A 208 V load center needs one insulating carrier for its buses inside an earthed steel box. Millimetres; x across, y up from the middle stab, z from the box's back.

- 15 stabs at x 0, pitch 19.05, A, B, C in turn. Each takes 100 N both ways.
- Buses A, C: 2.5 thick, undersides z 15.5, spines |x| 20–55. Bus B: 70 wide, front z 6.5, stabs rising to z 18. Its neck, 23 wide, comes forward at y 147 and ends at y 170.
- A rear insulator lies behind bus B. Its six bosses, 8.5 across, reach z 15 at (±48.5, ±114.3), (−48.5, 57.15) and (48.5, −57.15).
- Branch breakers, 4 kg in all, hook on rails at x ±59, tops z 26.
- Neutral bars, 9 wide, y 147–256: x −110.5 and 101.5 on z 12; −94.5 and 79 on z 33. Cable lug, 24 x 29, at (−77.5, 200.5, 33): 28 N m.
- A stepped copper tie, 3 thick and up to 24 wide, runs under bars and lug at y 200.5. An M5 screw at (101.5, 191.4) passes bar and pan and bonds the neutral to the box.
- A barrier over the tie is held from behind by four 2.9 mm tapping screws at (±57, 182.5/218.5).
- Eight 45° louvres, 3.5 high, open up and inward: (±99.5, 69/−46/−123), (±135, 219). M4 standoff at (25.5, 153.5).
- Main breaker, 105 wide, starts at y 237.
- Dry indoors. 20,000 a year.

So many walls, ribs and seats in one piece, 20,000 times a year, call for injection moulding. Flame-retardant PBT with 30% glass insulates and stays stiff beside warm buses.

The 2.5 mm floor lies between bus B and the other two. Every stab has a walled cell, and B's stabs rise through windows. Under each flat stab a 2 mm rib takes the push of 100 N. The pull goes to a screw boss behind its root. That hole is blind, with 1.5 mm of plastic left over bus B.

Each rail is 3.6 mm thick and tied by webs to a lower outer wall, which braces it sideways. Its rounded top leads the breakers' clips on.

Eight pointed feet have toes 1.7 mm thick that slide under the louvres, so one screw locks the pan. Walls at the lug's ends take its torque: 28,000 N mm / 20 mm = 1.4 kN. A notch 108 mm wide clears the main breaker.

The part in CadQuery (millimetres):

```python
"""Base pan."""

from math import radians, tan
import cadquery as cq

DRAFT, SHUT_OFF = 0.6, 3  # of all mouldings, and where the halves of a mould slide on each other
SIDES = (-1, 1)
CLEAR = {2.9: 3.3, 3: 3.5, 4: 4.5, 5: 5.5}  # clearance holes
TAPPING_D = 2.9
DRAFTED_PILOT_D = 2.2
SHORT_TAPPING_L = 9.5
PITCH, ROW_COUNT = 19.05, 15  # 3/4 inch plug-on branch breakers
ROWS = [(ROW_COUNT // 2 - i) * PITCH for i in range(ROW_COUNT)]
ROWS_A, ROWS_B, ROWS_C = ROWS[0::3], ROWS[1::3], ROWS[2::3]
DIVIDERS = [y - PITCH / 2 for y in ROWS[:-1]]
WALL = 2.5
RIB = 2
ROOT_R = 0.6
CORNER_R = 1
INSULATOR_T = 2.5
BUS_T = 2.5
BUS_TOP = 18
BUS_SEAT = BUS_TOP - BUS_T
GROOVE_H = 1.5
AIR_INLET_W = 44
B_SEAT = INSULATOR_T + GROOVE_H
PAN_UNDER = B_SEAT + BUS_T
PAN_FLOOR = PAN_UNDER + WALL
PAN_HALF, PAN_END, EAR_Y, WING_Y, WING_TOP = 74.5, -146, 123, 143, 265
WING_LEFT, WING_RIGHT = -119, 110
PAN_FOOT_END = [(25, PAN_END, 1), (25, -152), (66, -152), (66, PAN_END, 1), (PAN_HALF, PAN_END), (PAN_HALF, EAR_Y, 1), (WING_RIGHT, EAR_Y, 8)]
PAN_OUTLINE = [*[(s * x, *rest) for s in SIDES for x, *rest in PAN_FOOT_END[::s]], (WING_RIGHT, WING_TOP), (72, WING_TOP),
               (72, 258, 1), (54, 258, 5), (54, 236, 1), (-54, 236, 1), (-54, 258, 5), (-84, 258, 1), (-84, WING_TOP), (WING_LEFT, WING_TOP),
               (WING_LEFT, WING_Y), (-WING_RIGHT, WING_Y, 1)]
FEET = [(102, 77.5), (102, -37.5), (102, -114.5), (137.5, 227.5)]  # tips, on the right
FOOT_POINT, FOOT_NECK, FOOT_WAIST, FOOT_BACK, FOOT_L, FOOT_BOSS_D, FOOT_HOLE_D = 11, 9.5, 15, 13.5, 29, 9, 4
FOOT_WINDOW_D, FOOT_WINDOW_X = 6, 22.5  # from the tip
EARS, EAR_D = [(s * 101, 132) for s in SIDES], 14
TOE_W = 10
TOE_REACH = 3
TOE_T = 1.7
RAIL_X, RAIL_T, RAIL_TOP = 59, 3.6, 26  # the branch breaker's clip grips this rail
EDGE_X, EDGE_TOP, WEB_TOP = 71, 16, 13
CELL_HALF, CELL_L, LADDER_HALF, LADDER_END = 14.5, 17, 17, 143.5  # a walled cell for each stab
SPRUE_AT, SPRUE_D = (47, 76), 4  # the pan's sprue is drilled out
STAB_ROOT = 11
STAB_RIB_L = 18  # a rib bears each flat stab when a breaker is pressed on
PAD_X = (33, 53)
PAD_END = 170
B_ENDS = (-131, 135)
B_NECK = 23
B_STAB_HALF = 10
B_WING_W = 13
BUS_RIB_XS = (24, 36)
BUS_SCREWS, BUS_BOSS_D = [(s * sum(BUS_RIB_XS) / 2, y) for s, rows in zip(SIDES, (ROWS_A, ROWS_C)) for y in rows], 7
PIN_X = 48.5
SHIELD_PINS = [(-PIN_X, ROWS_B[1]), (PIN_X, ROWS_B[3])]
BUS_PINS = [(s * PIN_X, y) for s in SIDES for y in (ROWS_B[0], ROWS_B[4])]
PIN_BOSS_D = 8.5
WELL_X, WELL_Y, WELL_D, WELL_BORE, WELL_SEAT, WELL_TOP = 25.5, 153.5, 14, 9, 24, 28
WELLS = [(s * WELL_X, WELL_Y) for s in SIDES]
WELL_CORE, SKID_X, INSERT_D, INSERT_L = 9, 6.4, 5, 3
FIN_X = 21.5
FIN_START = 157.5
FIN_END = 216
GUARD_X, GUARD_YS = 67, (148, 254)  # walls between the phases and the neutrals
BARRIER_X = 57
BARRIER_YS = (176, 235)
BARRIER_SCREWS = [(s * BARRIER_X, y) for s in SIDES for y in (182.5, 218.5)]
TIE_Y = 200.5
TIE_W = 24
TIE_T = 3
LOW_SEAT, HIGH_SEAT = PAN_FLOOR + TIE_T, 33  # wires for the upper bars pass over the lower bars' screws
BAR_W = 9
BAR_H = 12.5
BAR_PITCH = 7.8
BAR_ENDS = (-53.4, 55)
BAR_PLAY, BAR_FORK_W, BAR_KEY_L, SUMP_D, SUMP_BORE, SUMP_H = 0.3, 12, 1.5, 9, 5.5, 2
BARS = [(-110.5, LOW_SEAT), (-94.5, HIGH_SEAT), (101.5, LOW_SEAT)]
BOND_TAP = 5
FIX_ROOM, BOND_ROOM = 8.6, 9.6  # along the bar, for the heads of the fixing screw and the bonding screw
BOND_AT = (BARS[2][0], TIE_Y - (FIX_ROOM + BOND_ROOM) / 2)
ODD_BAR_X = 79
END_FENCES, FENCE_YS, FENCE_TOP = [(WING_LEFT + 1, -86.5), (73.5, WING_RIGHT - 1)], (WING_Y + 2.3, WING_TOP - 2.3), 38
N_LUG_X = -77.5
N_LUG_L = 29
N_KEY_YS, N_KEY_H, N_KEY_PLAY, N_BUTTRESS_Y = (14, 17.6), 4.5, 0.3, 28  # walls of the pan take the lug's 28 N m
TIE_RIB_XS = (-86.5, -68.5, 71)
LUG_W = 24


def outline(points):
    """A wire through corner points, rounded where a point has a radius."""
    corners = [p[:2] for p in points]
    if sum(a[0] * b[1] - a[1] * b[0] for a, b in zip(corners, corners[1:] + corners[:1])) < 0:
        corners.reverse()
    face = cq.Face.makeFromWires(cq.Wire.makePolygon([cq.Vector(u, v, 0) for u, v in corners], close=True))
    for u, v, radius in (p for p in points if len(p) == 3):
        corner = cq.Vector(u, v, 0)
        face = face.fillet2D(radius, [min(face.Vertices(), key=lambda vertex: (vertex.Center() - corner).Length)])
    return face.outerWire()


def inset(wire, amount):
    return wire.offset2D(-amount, "intersection")[0]


def around(middle, width):
    return (middle - width / 2, middle + width / 2)


def prism(wire, zs, taper=0):
    """Extrudes an outline from one height to another."""
    return cq.Workplane("XY").add(wire).toPending().extrude(zs[1] - zs[0], taper=taper).translate((0, 0, zs[0]))


def pad(xs, ys, zs, places=((0, 0),), draft=DRAFT):
    """A drafted block, at full size on its root, the first of zs; one for each of the places."""
    width, length, height = (abs(b - a) for a, b in (xs, ys, zs))
    lean = height * tan(radians(draft))
    block = (
        cq.Workplane("XY")
        .wedge(width, height, length, lean, lean, width - lean, length - lean)
        .rotate((0, 0, 0), (1, 0, 0), 90 if zs[1] > zs[0] else -90)
        .translate((sum(xs) / 2, sum(ys) / 2, sum(zs) / 2))
        .val()
    )
    return cq.Workplane("XY").pushPoints(places).eachpoint(lambda loc: block.moved(loc), True)


def pocket(xs, ys, zs, places=((0, 0),)):
    """The tool for a drafted pocket, at the given size on its floor, the first of zs."""
    return pad(xs, ys, zs, places, -DRAFT)


def bosses(places, d, zs, draft=DRAFT):
    """Drafted round bosses, d across on their roots, the first of zs."""
    height = abs(zs[1] - zs[0])
    radii = (d / 2, d / 2 - height * tan(radians(draft)))
    cone = cq.Solid.makeCone(*(radii if zs[1] > zs[0] else radii[::-1]), height)
    return cq.Workplane("XY", origin=(0, 0, min(zs))).pushPoints(places).eachpoint(lambda loc: cone.moved(loc), True)


def cored(places, d, zs):
    """Tools for drafted round holes, d across on their floors, the first of zs."""
    return bosses(places, d, zs, -DRAFT)


def holes(places, d, zs):
    return cq.Workplane("XY", origin=(0, 0, zs[0])).pushPoints(places).circle(d / 2).extrude(zs[1] - zs[0])


def round_roots(body, z, way=1, radius=ROOT_R):
    """Blends the ribs, walls and bosses that stand on a floor at z into it; with way -1, those that hang from it."""
    walls = {edge.hashCode() for face in body.faces().vals() if way * (face.Center().z - z) > 0.1 for edge in face.Edges()}
    floors = body.faces("+Z" if way > 0 else "-Z").filter(lambda face: abs(face.Center().z - z) < 0.01)
    return floors.edges().filter(lambda edge: edge.hashCode() in walls).fillet(radius)


def is_upright(edge):
    return edge.geomType() == "LINE" and abs(edge.tangentAt().z) > 0.99


def round_corners(body, radius=CORNER_R):
    """Blends the upright inside corners in which ribs and walls meet."""
    solids = body.solids().vals()
    normals = {}
    for face in body.faces().vals():
        normal = face.normalAt()
        for edge in face.Edges():
            normals.setdefault(edge.hashCode(), []).append(normal)

    def is_interior(edge):
        a, b = normals[edge.hashCode()]
        probe = edge.Center() + (a - b) * 0.01  # behind one face and before the other: solid only at an inside corner
        return any(solid.isInside(probe) for solid in solids)

    return body.edges().filter(is_upright).filter(is_interior).fillet(radius)


def toe_place(side, tip):
    """The middle of a foot's lower slanted edge; y points out under the louvre."""
    return cq.Location(cq.Vector(side * (tip[0] - FOOT_POINT / 2), tip[1] - FOOT_POINT / 2, 0), cq.Vector(0, 0, 1), -135 * side)


def foot(side, tip):
    """One of the pan's eight pointed feet: a ribbed tray with a toe that slides under a louvre."""
    x, y = tip
    if y > WING_Y:
        shape = [(-FOOT_L, -FOOT_POINT), (-FOOT_POINT, -FOOT_POINT), (0, 0), (0, FOOT_BACK, FOOT_POINT), (-FOOT_L, FOOT_BACK)]
    else:
        lower = [(-FOOT_L, -FOOT_NECK), (-FOOT_WAIST, -FOOT_NECK, 2), (-FOOT_POINT, -FOOT_POINT)]
        shape = [*lower, (0, 0), *[(u, -v, *r) for u, v, *r in lower[::-1]]]
    plan = outline([(side * (x + u), y + v, *r) for u, v, *r in shape])
    screw = [(side * (x - FOOT_POINT), y)]
    tray = (
        prism(plan, (0, PAN_FLOOR), DRAFT)
        .cut(prism(inset(plan, RIB), (PAN_FLOOR, WALL), DRAFT))
        .union(bosses(screw, FOOT_BOSS_D, (WALL, PAN_FLOOR)))
        .cut(cored(screw, FOOT_HOLE_D, (WALL, PAN_FLOOR)))
    )
    tray = round_roots(tray, WALL)
    if y < WING_Y:
        tray = tray.cut(cored([(side * (x - FOOT_WINDOW_X), y)], FOOT_WINDOW_D, (0, WALL)))
    toe = pad(around(0, TOE_W), (-1, TOE_REACH), (0, TOE_T)).val()
    return tray.union(toe.moved(toe_place(side, tip)))


def stab_cells():
    """A walled cell for each stab: A and C enter over the side walls, B through the floor."""
    cells = pad(around(0, 2 * LADDER_HALF), around(0, 2 * LADDER_END), (PAN_FLOOR, BUS_TOP)).cut(
        pocket(around(0, 2 * CELL_HALF), around(0, CELL_L), (PAN_FLOOR, BUS_TOP), [(0, y) for y in ROWS])
    )
    entries = [*[(-CELL_HALF, y) for y in ROWS_A], *[(CELL_HALF, y) for y in ROWS_C]]
    return (
        round_corners(cells)
        .union(pad(around(0, STAB_RIB_L), around(0, RIB), (PAN_FLOOR, BUS_SEAT), [(0, y) for y in ROWS_A + ROWS_C]))
        .cut(pocket(around(0, 3 * WALL), around(0, STAB_ROOT + 0.6), (BUS_SEAT, BUS_TOP), entries))
    )


def bus_channel():
    """The right side's ribs under its bus, and its rail, braced to the edge wall."""
    length = around(0, 2 * LADDER_END)
    channel = cq.Workplane("XY")
    for x, end in zip(BUS_RIB_XS, (B_ENDS[1], PAD_END)):
        channel = channel.union(pad(around(x, RIB), (RIB - LADDER_END, end), (PAN_FLOOR, BUS_SEAT)))
    channel = (
        channel.union(pad(around(PAD_X[1] - RIB, RIB), (B_ENDS[1], PAD_END), (PAN_FLOOR, BUS_SEAT)))
        .union(pad((LADDER_HALF - 1, EDGE_X), around(WALL - LADDER_END, RIB), (PAN_FLOOR, BUS_TOP)))
        .union(pad(around(RAIL_X, RAIL_T), length, (PAN_FLOOR, RAIL_TOP)))
        .union(pad(around(EDGE_X, WALL), length, (PAN_FLOOR, EDGE_TOP)))
        .union(pad((RAIL_X, EDGE_X), around(0, RIB), (PAN_FLOOR, WEB_TOP), [(0, y) for y in DIVIDERS]))
    )
    return round_corners(channel).faces(">Z").edges("|Y").fillet(1.4)  # lead-in for the branch breakers' clips


def neutral_carriers():
    """Two ribs under each bar, between end fences, and three under the tie's steps. A fork round each bar's end keeps it from turning,
    and two buttressed walls do so for the lug."""
    bars, end = [*BARS, (ODD_BAR_X, HIGH_SEAT)], TIE_Y + BAR_ENDS[1] + BAR_PLAY
    carriers = cq.Workplane("XY")
    for xs in END_FENCES:
        for y in FENCE_YS:
            carriers = carriers.union(pad(xs, around(y, 3), (PAN_FLOOR, FENCE_TOP)))
    for x, seat in bars:
        ribs = [(x + s * (BAR_W - RIB) / 2, 0) for s in SIDES]
        for ys in ((FENCE_YS[0], TIE_Y - TIE_W / 2 - ROOT_R), (TIE_Y + TIE_W / 2 + ROOT_R, FENCE_YS[1])):
            carriers = carriers.union(pad(around(0, RIB), ys, (PAN_FLOOR, seat), ribs))
        carriers = carriers.union(pad(around(x, BAR_FORK_W), (end - BAR_KEY_L, end + RIB), (PAN_FLOOR, min(seat + BAR_H, FENCE_TOP))))
    for x, s in zip(TIE_RIB_XS, SIDES):
        carriers = carriers.union(pad(around(x, RIB), around(TIE_Y, 2 * N_BUTTRESS_Y), (PAN_FLOOR, HIGH_SEAT + N_KEY_H)))
        carriers = carriers.union(pad(TIE_RIB_XS[:2], [TIE_Y + s * y for y in N_KEY_YS], (PAN_FLOOR, HIGH_SEAT + N_KEY_H)))
    carriers = round_corners(carriers, 0.8)
    carriers = carriers.cut(pocket(around(N_LUG_X, LUG_W - RIB), around(TIE_Y, N_LUG_L + N_KEY_PLAY), (HIGH_SEAT - TIE_T, FENCE_TOP)))
    for x, seat in bars:
        carriers = carriers.cut(pocket(around(x, BAR_W + BAR_PLAY), (end - BAR_PITCH, end), (seat, FENCE_TOP)))
    return carriers.union(pad(around(TIE_RIB_XS[2], RIB), around(TIE_Y, TIE_W), (PAN_FLOOR, HIGH_SEAT - TIE_T)))


def stud_barriers():
    """Walls beside the studs, and two wells that keep the interior's screw away from the phases."""
    barriers = cq.Workplane("XY")
    for x, start in ((FIN_X, FIN_START), (BARRIER_X, GUARD_YS[0])):
        barriers = barriers.union(pad(around(0, WALL), (start, BARRIER_YS[0] - 0.3), (PAN_FLOOR, WELL_TOP), [(-x, 0), (x, 0)]))
    for x, start in ((-BARRIER_X, BARRIER_YS[1] + 0.3), (GUARD_X, FIN_END)):
        barriers = barriers.union(pad(around(x, WALL), (start, GUARD_YS[1]), (PAN_FLOOR, WELL_TOP)))
    return (
        barriers.union(bosses(WELLS, WELL_D, (PAN_FLOOR, WELL_TOP)))
        .cut(cored(WELLS, WELL_BORE, (WELL_SEAT, WELL_TOP)))
        .cut(holes(WELLS, INSERT_D, (WELL_SEAT - INSERT_L, WELL_SEAT)))
    )


def air_inlet():
    """Through the lower end of the pan's skirt."""
    return pad(around(0, AIR_INLET_W), (PAN_END - 1, PAN_END + 2 * WALL), (0, PAN_UNDER), draft=SHUT_OFF)


def pan_floor():
    """The floor on its skirt and eight feet, with sleeves for the rear insulator's bosses and two skids under each well."""
    plan, pins = outline(PAN_OUTLINE), SHIELD_PINS + BUS_PINS
    floor = prism(plan, (0, PAN_FLOOR), DRAFT)
    for s in SIDES:
        for tip in FEET:
            floor = floor.union(foot(s, tip))
    skids = [(x + s * SKID_X, y) for x, y in WELLS for s in SIDES]
    tips = [(x, TIE_Y) for x, seat in BARS if seat == LOW_SEAT]  # sumps for the tips of the bars' screws
    floor = (
        floor.cut(prism(inset(plan, WALL), (0, PAN_UNDER), DRAFT))
        .union(pad(around(0, RIB), around(0, WELL_D), (PAN_UNDER, 0), skids))
        .union(bosses(tips, SUMP_D, (PAN_UNDER, PAN_UNDER - SUMP_H)))
    )
    return (
        round_roots(floor, PAN_UNDER, -1)
        .cut(cored(tips, SUMP_BORE, (PAN_FLOOR - SUMP_H, PAN_FLOOR)))
        .cut(air_inlet())
        .union(bosses(pins, PIN_BOSS_D + 2 * RIB + 0.5, (PAN_FLOOR, BUS_SEAT)))
        .cut(cored(pins, PIN_BOSS_D + 0.5, (BUS_SEAT, PAN_UNDER)))
        .union(bosses(EARS, EAR_D, (PAN_FLOOR, WEB_TOP)))
        .cut(cored(EARS, EAR_D - 2 * RIB, (PAN_FLOOR, WEB_TOP)))
        .union(bosses(BUS_SCREWS, BUS_BOSS_D, (PAN_FLOOR, BUS_SEAT)))
        .cut(holes([BOND_AT], CLEAR[BOND_TAP], (PAN_UNDER, PAN_FLOOR)))
        .cut(holes(BARRIER_SCREWS, CLEAR[TAPPING_D], (PAN_UNDER, PAN_FLOOR)))
        # the neck of bus B comes up through it
        .cut(pocket(around(0, B_NECK + 1), (LADDER_END + 0.7, PAD_END + 0.5), (PAN_UNDER, PAN_FLOOR)))
        .cut(pocket(around(0, 2 * B_STAB_HALF + 0.8), around(0, B_WING_W + 0.8), (PAN_UNDER, PAN_FLOOR), [(0, y) for y in ROWS_B]))
    )


def pan_moulding():
    channel = bus_channel()
    pan = pan_floor()
    for feature in (stab_cells(), channel, channel.mirror("YZ"), neutral_carriers(), stud_barriers()):
        pan = pan.union(feature)
    return (
        round_roots(pan, PAN_FLOOR)
        .cut(cored(WELLS, WELL_CORE, (WELL_SEAT - INSERT_L, PAN_UNDER)))
        # blind: bus B lies behind them
        .cut(cored(BUS_SCREWS, DRAFTED_PILOT_D, (BUS_TOP - SHORT_TAPPING_L - 0.5, BUS_SEAT)))
    )


moulding = pan_moulding()
result = moulding.cut(holes([SPRUE_AT], SPRUE_D, (PAN_UNDER, PAN_FLOOR)))
```
